This is the turning body of a drive wheel: it joins the wheel to its bearings and takes drive from the gears inside it. Stations are mm outboard of the chassis face.

- Two tapered bearing cups, 92.075 x 9.5, backs facing each other at 30.5 and 44.5; their cages need 0.6 mm of room past the backs, out to 85 diameter.
- Between them, three 21-tooth planets, module 1, 25.5 from the axle, need a 72-tooth internal gear.
- Lip seal 95 x 110 x 6, from 10 to 16; its fixed track, 95 across, ends at 16.5.
- Rim: 120 bore, seating at 30, twelve M5 screws on 132; its mouth is 142.5.
- Outboard ring gear: seats at 60, 92 spigot 5 long, eight M4 screws on 109.
- Fixed flange ends at 9; M8 bolts on a 126 circle reach 15.

Bearing loads reach 10.3 kN. The planets put in 52.5 N m and the ring gear 17.5. Greased, dusty hall, 2,000 a year.

Bearing seats, gear teeth and wheel pilot all have to run true to each other, so I make them in one piece. It is forged in 42CrMo4, turned, and broached for the 72 teeth. The teeth are induction hardened, and the cup seats and pilot are ground.

The cup bores are 92.02, a press of 0.055 mm. A land between them carries the teeth and gives both cups their shoulders, relieved by 0.6 mm at 85 diameter for the cages. The barrel is 119.93 outside, which lets the rim slide on and leaves a wall of 14 mm, thick enough for the M4 threads in its end.

The flange is 142 across and 14 thick, from 16 to 30, tapped through for the rim screws. Inboard of it the seal sits in a 116 collar. The bolts' inner edges lie on 126 - 8 = 118, so the collar turns 1 mm inside them, and their tips stop 1 mm short of the flange.

The model, in CadQuery:

```python
"""Hub. z = 0 is the chassis face and outboard is -z, so station 30 is z = -30."""

from math import acos, cos, degrees, hypot, pi, radians, sin, tan
import cadquery as cq


def polar(r, angle):
    return r * cos(radians(angle)), r * sin(radians(angle))


PITCH, TAP_DRILL = 0.7, 3.3  # M4
DRILL_POINT = 140

LEAD_IN = 0.5
WHEEL_IN = -16
RIM_CIRCLE = 132
RIM_START = 25
MODULE, PRESSURE_ANGLE, BACKLASH = 1, 20, 0.03
RING_TEETH = 72
RING_BORE = 70.4
PLANET2_W = 13
CUP_D = 92.075
BEARING_W = 13.5
CUP_SHOULDER_D = 85
CAGE_ROOM = 0.6
SHOULDER_Z = -17
INNER_SEAT = SHOULDER_Z - BEARING_W
OUTER_SEAT = INNER_SEAT - PLANET2_W - 1
HUB_SEAL, LIP_ROOM_D = (95, 110, 6), 102  # bore, outside and width; the hub's recess round the end of its track
HUB_D = 142
HUB_FLANGE_Z, HUB_BARREL_D, HUB_END, COLLAR_D, COLLAR_Z = -30, 120, -60, 116, -10  # the collar turns inside the chassis bolts
RING_CIRCLE = 109
CUP_BORE, WHEEL_PILOT_D = CUP_D - 0.055, HUB_BARREL_D - 0.07
HUB = [(CUP_BORE, HUB_END, 1), (WHEEL_PILOT_D, HUB_END, 1), (WHEEL_PILOT_D, HUB_FLANGE_Z), (HUB_D, HUB_FLANGE_Z, 1), (HUB_D, WHEEL_IN, LEAD_IN),
       (COLLAR_D, WHEEL_IN), (COLLAR_D, COLLAR_Z, LEAD_IN), (HUB_SEAL[1], COLLAR_Z, LEAD_IN), (HUB_SEAL[1], COLLAR_Z - HUB_SEAL[2]),
       (LIP_ROOM_D, COLLAR_Z - HUB_SEAL[2]), (LIP_ROOM_D, SHOULDER_Z - 1), (CUP_BORE, SHOULDER_Z - 1, 1),
       (CUP_BORE, INNER_SEAT), (CUP_SHOULDER_D, INNER_SEAT), (CUP_SHOULDER_D, INNER_SEAT - CAGE_ROOM),
       (RING_BORE, INNER_SEAT - CAGE_ROOM, LEAD_IN), (RING_BORE, OUTER_SEAT + CAGE_ROOM, LEAD_IN), (CUP_SHOULDER_D, OUTER_SEAT + CAGE_ROOM),
       (CUP_SHOULDER_D, OUTER_SEAT), (CUP_BORE, OUTER_SEAT)]


def corners(profile):
    """The (radius, z) corners of a profile, with its chamfers."""
    plain, points = [(p[0] / 2, p[1]) for p in profile], []
    for k, (r, z) in enumerate(plain):
        size = profile[k][2] if len(profile[k]) > 2 else 0
        if not size:
            points.append((r, z))
            continue
        for to_r, to_z in (plain[k - 1], plain[(k + 1) % len(plain)]):
            share = size / hypot(to_r - r, to_z - z)
            points.append((r + (to_r - r) * share, z + (to_z - z) * share))
    return points


def revolved(points):
    return cq.Workplane("XZ").polyline(points).close().revolve(360, (0, 0), (0, 1))


def ring_broach(teeth, root_d, outer_d, thinning):
    """Involute teeth between two diameters, the first on +x."""
    pressure = radians(PRESSURE_ANGLE)
    base, root, tip = MODULE * teeth / 2 * cos(pressure), root_d / 2, outer_d / 2

    def half_angle(r):
        roll = acos(base / r)
        return degrees((pi / 2 - thinning / MODULE) / teeth + tan(pressure) - pressure - tan(roll) + roll)

    flank = (root + tip) / 2
    step = 360 / teeth
    outline = cq.Workplane("XY", origin=(0, 0, OUTER_SEAT)).moveTo(*polar(root, -half_angle(root)))
    for middle in (k * step for k in range(teeth)):
        outline = (
            outline
            .threePointArc(polar(flank, middle - half_angle(flank)), polar(tip, middle - half_angle(tip)))
            .threePointArc(polar(tip, middle), polar(tip, middle + half_angle(tip)))
            .threePointArc(polar(flank, middle + half_angle(flank)), polar(root, middle + half_angle(root)))
            .threePointArc(polar(root, middle + step / 2), polar(root, middle + step - half_angle(root)))
        )
    return outline.close().extrude(INNER_SEAT - OUTER_SEAT)


hub = revolved(corners(HUB))
hub = hub.cut(ring_broach(RING_TEETH, RING_BORE - 0.2, MODULE * (RING_TEETH + 2.5), -BACKLASH))

# rim screws
rim_holes = (
    cq.Workplane("XY", origin=(0, 0, HUB_FLANGE_Z))
    .polarArray(RIM_CIRCLE / 2, RIM_START, 360, 12)
    .circle(5 / 2)
    .extrude(WHEEL_IN - HUB_FLANGE_Z)
)
hub = hub.cut(rim_holes)

# ring screws
thread_end = HUB_END + 8.5
drill_end = thread_end + 2 * PITCH
point = TAP_DRILL / 2 / tan(radians(DRILL_POINT / 2))
ring_hole = revolved([
    (0, HUB_END), (4 / 2, HUB_END), (4 / 2, thread_end),
    (TAP_DRILL / 2, thread_end), (TAP_DRILL / 2, drill_end), (0, drill_end + point),
]).val()
ring_holes = (
    cq.Workplane("XY")
    .polarArray(RING_CIRCLE / 2, 0, 360, 8)
    .eachpoint(lambda loc: ring_hole.moved(loc))
)
hub = hub.cut(ring_holes)

result = hub
```
